Holder and visible surround for the fixed driving camera of a toy rover. Datum: the front face of the camera's board, on the lens axis; distances run forward.

- Camera: board 20 mm square and 1.6 mm thick, with holes for two 2.6 x 8 mm tapping screws at opposite corners, upper right and lower left looking forward, 7 mm to the side of and 7 mm above or below the axis. Lens holder 14 mm across, reaching 13 mm.
- Window: a clear disc, 9.9 mm across and 1 mm thick, fitted from the front to keep dust off the lens.
- Body panel: 2.2 mm thick, with a bore of 28.1 mm at 4 mm, widening forward by 0.6° a side. Its outer surface crosses the axis at about 24 mm and slopes back at roughly 45°. This piece enters from behind and is glued in.
- Depth and a level horizon must come right without a jig.
- Indoor use; 50,000 a year.

Seat, screen and trim can be one ABS moulding, drawn along the lens axis.

The outside is a sleeve, 28 mm across at the back and slightly wider forward, to fill the tapered bore. Its mouth is cut to the panel's slope and stands 0.5 mm proud.

Two ribs run along the sleeve's flanks, and their front ends are cut to the panel's sloping underside. When they touch, they stop the piece at its depth and keep it from rolling, so no jig is needed. Glue round the sleeve then holds it there.

Inside stands a barrel. The lens holder enters it from behind with 0.15 mm all round, which the draft narrows to 0.09 mm at the holder's tip. In front, the window drops into a 10 mm seat, its back 16.1 mm ahead of the board, behind a funnel that opens forward. The lens stays about 3 mm behind the glass.

Two 5.2 mm bosses take the board's screws.

CAD program (FreeCAD, mm):

```python
"""Nose bezel. The scoop, with the camera's barrel standing in it; its mouth follows the trough's floor, which is the body panel's outer surface.
In the rover's frame: forward is -x, z is up, and the brief's datum lies at (-83.3, 0, 90)."""

import math
import FreeCAD as App
import Part
from FreeCAD import Vector

WALL = 2.2
RIB_DRAFT = 0.6
PILOT = 2.0
GLUE = 0.05
TROUGH = [(-137, 9, 69), (-128, 15, 69.5), (-122, 17.5, 74), (-112, 19, 86), (-100, 20, 97), (-90, 20.5, 104.5), (-78, 21, 112), (-64, 21, 118), (-50, 21, 122), (-34, 20.5, 125.5), (-27, 19, 128), (-21, 15, 138)]
NOSE_CAMERA = (-103, 90)
NOSE_WINDOW = 3.6
SCOOP_R, SCOOP_FLARE, SCOOP_MOUTH, SCOOP_BACK, SCOOP_T = 14, 0.36, -124, -91, 2
CAMERA_HOLE = 7
CAMERA_LENS = 14


def tan(degrees):
    return math.tan(math.radians(degrees))


def rod(d, a, b, draft=0.0):
    """A round boss or pin from a to b, d across at a and narrower toward b by the draft."""
    way = b - a
    if draft:
        return Part.makeCone(d / 2, d / 2 - way.Length * tan(draft), way.Length, a, way)
    return Part.makeCylinder(d / 2, way.Length, a, way)


def screw_boss(top, root, d):
    """A boss for a tapping screw, cored from its top."""
    return rod(d, top, root, -RIB_DRAFT).cut(rod(PILOT + 0.1, top, root, RIB_DRAFT))


def outline(points):
    """A closed figure of straight lines."""
    return Part.Face(Part.makePolygon(points + points[:1]))


def spun(points):
    """Revolves a figure of (radius, x) points about the camera's axis."""
    face = outline([Vector(x, 0, NOSE_CAMERA[1] + r) for r, x in points])
    return face.revolve(Vector(0, 0, NOSE_CAMERA[1]), Vector(1, 0, 0), 360)


def closed(points):
    curve = Part.BSplineCurve()
    curve.interpolate(Points=points, Parameters=[float(k) for k in range(len(points))])
    return Part.Wire([curve.toShape(), Part.LineSegment(points[-1], points[0]).toShape()])


def even(rows, count=22):
    """Rows at even steps, on curves that pass through the given ones and never overshoot them."""
    steps = [math.hypot(b[0] - a[0], max(abs(v - u) for u, v in zip(a[1:], b[1:]))) for a, b in zip(rows, rows[1:])]
    rates = [[(v - u) / h for u, v in zip(a, b)] for a, b, h in zip(rows, rows[1:], steps)]
    slopes = [rates[0], *([2 * p * q / (p + q) if p * q > 0 else 0 for p, q in zip(a, b)] for a, b in zip(rates, rates[1:])), rates[-1]]
    out = []
    for i in range(count):
        s, k = i * sum(steps) / (count - 1), 0
        while k < len(steps) - 1 and s > steps[k]:
            s, k = s - steps[k], k + 1
        t, h = s / steps[k], steps[k]
        out.append([(1 + 2 * t) * (1 - t) ** 2 * a + t * (1 - t) ** 2 * h * p + t * t * (3 - 2 * t) * b + t * t * (t - 1) * h * q for a, b, p, q in zip(rows[k], rows[k + 1], slopes[k], slopes[k + 1])])
    return out


def sloped(rows):
    """Each row with the rate at which its sizes change along x."""
    near = [(rows[max(k - 1, 0)], rows[min(k + 1, len(rows) - 1)]) for k in range(len(rows))]
    return [(row, [(v - u) / (b[0] - a[0]) for u, v in zip(a, b)]) for row, (a, b) in zip(rows, near)]


def trough(wall=0.0):
    """The hollow in the bonnet, or what lies a wall outside it."""
    sections = []
    for (x, half, floor), rate in sloped(even(TROUGH, 20)):
        ahead, down = wall * rate[2] / math.hypot(1, rate[2]), wall / math.hypot(1, rate[2])
        side = [(f * (half + 0.7 * wall), floor - down + 9 * f ** 6) for f in (1.2, 1.13, 1.05, 0.94, 0.78, 0.55, 0.28)]
        sections.append(closed([Vector(x + ahead, y, z) for y, z in side + [(0, floor - down)] + [(-y, z) for y, z in side[::-1]]]))
    return Part.makeLoft(sections, True, False, False, 8)


NOSE_BOARD_X, NOSE_GATE = SCOOP_BACK + 7.7, 12


def scoop_rib(side):
    """Along the scoop's flank. Cut off by the body panel's sloping underside, the two set the camera's depth and its horizon."""
    z = NOSE_CAMERA[1]
    y0, y1 = sorted((side * (SCOOP_R - 1), side * (SCOOP_R + 2.4)))
    end = SCOOP_BACK + SCOOP_T
    sections = []
    for x, inset in ((SCOOP_MOUTH, 0), (end, (end - SCOOP_MOUTH) * tan(RIB_DRAFT))):
        low, high = z - 1.2 + inset, z + 1.2 - inset
        left, right = y0 + inset, y1 - inset
        sections.append(Part.makePolygon([Vector(x, left, low), Vector(x, right, low), Vector(x, right, high), Vector(x, left, high), Vector(x, left, low)]))
    return Part.makeLoft(sections, True, True)


x, z = NOSE_CAMERA
back, ring = SCOOP_BACK + SCOOP_T, CAMERA_LENS / 2 + 0.15

bezel = spun([(SCOOP_R, back), (SCOOP_R + SCOOP_FLARE, SCOOP_MOUTH), (SCOOP_R - 1.2, SCOOP_MOUTH), (SCOOP_R - SCOOP_T, SCOOP_BACK), (ring, SCOOP_BACK), (ring + 0.1, back)])
bezel = bezel.cut(outline([Vector(-130, -20, 82), Vector(-100, -20, 112), Vector(-130, -20, 112)]).extrude(Vector(0, 40, 0)))
bezel = bezel.cut(trough(-0.5))

panel = trough(WALL + GLUE)
for s in (-1, 1):
    bezel = bezel.fuse(scoop_rib(s).cut(panel))

bezel = bezel.fuse(spun([(8.7, SCOOP_BACK + 1), (8.4, x), (7, x), (5, x + 2.5), (5, x + NOSE_WINDOW), (3.6, x + NOSE_WINDOW), (3.6, x + 5.4), (ring - 0.07, x + 5.4), (ring, SCOOP_BACK + 1)]))
bezel = bezel.fuse(rod(2.4, Vector(back - 0.5, 0, z - NOSE_GATE), Vector(NOSE_BOARD_X, 0, z - NOSE_GATE), 1))  # takes the gate, clear of the camera's board
for s in (-1, 1):
    y, h = s * CAMERA_HOLE, z + s * CAMERA_HOLE
    bezel = bezel.fuse(screw_boss(Vector(NOSE_BOARD_X, y, h), Vector(back - 0.5, y, h), 5.2))
    bezel = bezel.cut(rod(PILOT, Vector(back, y, h), Vector(SCOOP_BACK + 0.7, y, h)))

result = bezel.removeSplitter()
Part.show(result)
```
